Current of 1250 A has to pass from the moving copper stem of a breaker pole into a flexible copper link. The stem's last 26 mm are 30 mm across, below a 36 mm shoulder. The link is 80 mm wide and 8 mm thick. It lies flat on the part's upper face, level with that shoulder, and is held by two M8 bolts 49 mm behind the stem's axis, 17 mm to either side. The part rides with the stem through 22 mm at up to 1.7 m/s, between walls 110 mm apart. It must come off for service. Needed: three per breaker, 1,200 a year.

Everything here moves with the contact, so weight costs opening speed. In 6101-T6, an aluminium meant for conductors, the clamp weighs about 0.3 kg; copper would weigh about 1 kg. It is silvered, because bare aluminium grows an oxide that heats the joints.

The block is 97 × 60 × 26 mm, milled from flat bar, with a 30 mm bore that uses the stem's full 26 mm. A 3 mm saw cut runs from the front through the bore and on behind it, so both jaws can close. Two M10 bolts draw them together, one 25 mm in front of the axis and one 25 mm behind, for even pressure round the stem. They pass one jaw and are tapped into the other, which saves nuts. Behind the bore the narrowest section, at the rear bolt, still has some 880 mm², or 1.4 A/mm².

CAD program (OpenSCAD, mm):

```openscad
// Stem clamp. Slit through the bore; both bolts pass one jaw and are tapped into the other.

$fn = 96;
eps = 0.1;

STEM_END_D = 30;
CLAMP_H = 26;
CLAMP_W = 60;
CLAMP_BOLTS = [-25, 25];
LINK_BOLT = [49, 17];
SLIT_SAW = [125, 3];  // diameter, thickness
CLAMP_SLIT = [[-102, 42], [-6, 42]];  // saw centres, in x and z

half = CLAMP_W / 2;

module rounded(u0, u1, v0, v1, radius) {
    translate([u0 + radius, v0 + radius])
        offset(r = radius)
            square([u1 - u0 - 2 * radius, v1 - v0 - 2 * radius]);
}

module slot(a, b, width) {
    hull()
        for (p = [a, b])
            translate(p) circle(d = width, $fn = 360);
}

difference() {
    linear_extrude(CLAMP_H)
        rounded(-36, LINK_BOLT[0] + 12, -half, half, 3);

    translate([0, 0, -eps])
        cylinder(d = STEM_END_D, h = CLAMP_H + 2 * eps);

    rotate([90, 0, 0])
        linear_extrude(SLIT_SAW[1], center = true)
            slot(CLAMP_SLIT[0], CLAMP_SLIT[1], SLIT_SAW[0]);

    // Clearance holes in the -y jaw, tapped holes in the +y jaw
    for (x = CLAMP_BOLTS)
        translate([x, 0, CLAMP_H / 2]) {
            rotate([90, 0, 0]) cylinder(d = 11, h = half + eps);
            rotate([-90, 0, 0]) cylinder(d = 10, h = half + eps);
        }

    for (side = [-1, 1])
        translate([LINK_BOLT[0], side * LINK_BOLT[1], -eps])
            cylinder(d = 8, h = CLAMP_H + 2 * eps);
}
```
